Please design the body of a tail light bar for a small quadcopter; 1,000 a year. It stands on edge across the tail. Measure x from its middle toward the craft's left, height from the floor, and depth rearward from its front face.

- LED strip, facing rearward: 127 x 7.6 x 1 mm, 2 W, centred at 7.5 mm height. Its socket, 4.5 mm wide and 5.9 mm high, points forward through the body at x = 33.
- Cover on the front: 133.2 x 12.2 x 0.5 mm with 2 mm corners, to lie flush.
- Bracket ahead of it: M2 screws at x = ±20, 9.5 mm up, reaching 3 mm deep.
- Floor: M2 screws from below at x = ±25, 2.25 mm deep from the front face, reaching 4 mm up.

Propeller blades sweep over both ends, so stay under 17 mm high. Landings reach 10 g, which is little for so light a part, but it also takes knocks from behind.

Everything here is a matter of depth. Flat aluminium bar of 15 x 5 mm gives just enough: 0.5 mm for the cover, 1 mm for the strip and 3.5 mm between them for threads. The M2 holes from the floor, centred 2.25 mm deep, keep 0.75 mm of wall to either recess. Aluminium also spreads the strip's 2 W. I saw the bar to 136 mm, mill it from both sides, tap it and anodise it.

The strip's seat has 0.5 mm of play in length and height for bonding. The cover's recess leaves a 1.2 mm rim. A 5.4 x 6.8 mm window passes the socket with 0.45 mm a side.

Three lightening pockets, 9 mm high and 2.8 mm deep, sit behind the cover and leave a 1.2 mm web under the strip. They stop short of x = 14 to 29 on both sides, where all four screws enter. The rear edges are bevelled 1 mm.

CAD program (OpenSCAD, mm):

```openscad
// Light housing. x along the bar, y up, z forward from the front face.

$fn = 96;
eps = 0.01;

INSIDE_R = 1.1;  // inside corners, for a 2 mm cutter
LEAD_IN = 0.2;  // chamfer at the mouth of a tapped hole
SEAT_PLAY = 0.5;  // across the seat of the bonded strip
BAR_L = 136;
BAR_H = 15;
BAR_T = 5;
BAR_BEVEL = 1;
STRIP_L = 127;
STRIP_H = 7.6;
STRIP_T = 1;
STRIP_SEAT = [STRIP_L + SEAT_PLAY, STRIP_H + SEAT_PLAY, 1.7];  // length, height, corner
BACK_T = 0.5;
BACK_RIM = 1.2;
BAR_POCKETS = [[-46, 34], [0, 28], [50.5, 25]];  // centre and length
BAR_POCKET_H = 9;
BAR_POCKET_DEPTH = 2.8;
POCKET_R = 2.2;
BAR_FOOT_SCREW = [25, 2.25];  // x, and distance from the front face
BAR_FOOT_TAP = 4.7;
BAR_BACK_SCREW = [20, 9.5];  // x, height
BAR_SOCKET = [33, 5.4, 6.8];  // x, width and height of its window

module rounded(length, height, radius) {
    offset(r = radius)
        square([length - 2 * radius, height - 2 * radius], center = true);
}

// Down the z axis, with its lead-in.
module tapped_hole(d, depth) {
    rotate_extrude()
        polygon([
            [0, eps], [0, -depth], [d / 2, -depth], [d / 2, -LEAD_IN],
            [d / 2 + LEAD_IN, 0], [d / 2 + LEAD_IN, eps]
        ]);
}

// The bar, bevelled around its face at -BAR_T.
module bar() {
    hull() {
        translate([-BAR_L / 2, 0, BAR_BEVEL - BAR_T])
            cube([BAR_L, BAR_H, BAR_T - BAR_BEVEL]);
        translate([BAR_BEVEL - BAR_L / 2, BAR_BEVEL, -BAR_T])
            cube([BAR_L - 2 * BAR_BEVEL, BAR_H - 2 * BAR_BEVEL, BAR_T]);
    }
}

module housing() {
    difference() {
        bar();

        // recess for the back
        translate([0, BAR_H / 2, -BACK_T])
            linear_extrude(BACK_T + eps)
                rounded(BAR_L - 2 * BACK_RIM, BAR_H - 2 * BACK_RIM, POCKET_R);

        // seat of the bonded strip
        translate([0, BAR_H / 2, -BAR_T - eps])
            linear_extrude(STRIP_T + eps)
                rounded(STRIP_SEAT[0], STRIP_SEAT[1], STRIP_SEAT[2]);

        for (pocket = BAR_POCKETS)
            translate([pocket[0], BAR_H / 2, -BAR_POCKET_DEPTH])
                linear_extrude(BAR_POCKET_DEPTH + eps)
                    rounded(pocket[1], BAR_POCKET_H, POCKET_R);

        // window of the socket
        translate([BAR_SOCKET[0], BAR_H / 2, -BAR_T - eps])
            linear_extrude(BAR_T + 2 * eps)
                rounded(BAR_SOCKET[1], BAR_SOCKET[2], INSIDE_R);

        for (side = [1, -1]) {
            translate([side * BAR_BACK_SCREW[0], BAR_BACK_SCREW[1], -BAR_T - eps])
                cylinder(d = 2, h = BAR_T + 2 * eps);
            translate([side * BAR_FOOT_SCREW[0], 0, -BAR_FOOT_SCREW[1]])
                rotate([90, 0, 0])
                    tapped_hole(2, BAR_FOOT_TAP);
        }
    }
}

housing();
```
